Both hands of the toy are lamps. Design the clear cover, which should throw spots of light round the room from a single 5 mm LED.

Datum is the ledge inside the forearm's lower rim, and distances run outward along the lamp's axis. The rim's opening is 37.1 across. Behind the ledge is a groove 38.9 across and 2.2 deep, and the forearm's two halves close round whatever lies in it. A white disc that carries the LED, 34.8 across and 1.2 thick, has to share that groove with your part, on the inner side. The LED's tip stands 13.7 outside the datum.

Children will pull the cover with 67 N, straight or sideways, and the hand is the first thing to hit the floor. 400,000 a year.

To scatter one small light, the outside is cut into 58 flat facets in six rings, while the inside stays a smooth sphere of radius 16.7. Each facet then bends the light its own way. The facets lie 18 from the sphere's centre, so the wall is 1.3 at its thinnest, in the middle of each one. The inner top is 20.5 from the datum, which clears the LED by nearly 7 mm.

A flange 38.6 across and 2.1 thick lies in the forearm's groove. Draft narrows it to 38.5 at the front, so its ledge is 0.7 wide all round, 83 mm², and a straight pull of 67 N presses with less than 1 MPa. A recess of 35.0 by 1.2 in its back takes the LED's disc, and both are trapped together.

Clear polycarbonate stands the falls that would crack polystyrene or acrylic. It is injection moulded with the facets cut in the cavity, and gated on the flange, where the forearm covers the mark.

The model, in build123d:

```python
"""Dome. It points along +Z from its flange; the facets throw spots of light."""

from build123d import *

DOME_FLANGE = (19.3, -41.7, 2.1)
DOME_R, DOME_RISE, DOME_WALL = 18, 3.8, 1.3
FACETS = [(8, 16), (26, 16), (44, 12), (60, 8), (75, 5), (90, 1)]  # latitude and count of each ring
HOLDER_R = 17.4
HOLDER_T = 1.2
BASE = (Align.CENTER, Align.CENTER, Align.MIN)

flange, _, thick = DOME_FLANGE
with BuildPart() as part:
    Cone(DOME_R + 0.4, DOME_R - 0.1, DOME_R + DOME_RISE + 1, align=BASE)
    for ring, (latitude, count) in enumerate(FACETS):
        for k in range(count):
            way = Vector(1, 0, 0).rotate(Axis.Y, -latitude).rotate(Axis.Z, 360 * (k + ring % 2 / 2) / count)
            split(bisect_by=Plane(Vector(0, 0, DOME_RISE) + way * DOME_R, z_dir=way), keep=Keep.BOTTOM)
    with Locations((0, 0, -thick)):
        Cone(flange, flange - 0.05, thick, align=BASE)
        Cylinder(HOLDER_R + 0.1, HOLDER_T, align=BASE, mode=Mode.SUBTRACT)
    r = DOME_R - DOME_WALL
    with BuildSketch(Plane.XZ):
        with BuildLine():
            Polyline((0, DOME_RISE + r), (0, -thick), (r + 0.1, -thick), (r, DOME_RISE))
            CenterArc((0, DOME_RISE), r, 0, 90)
        make_face()
    revolve(axis=Axis.Z, mode=Mode.SUBTRACT)

result = part.part
```
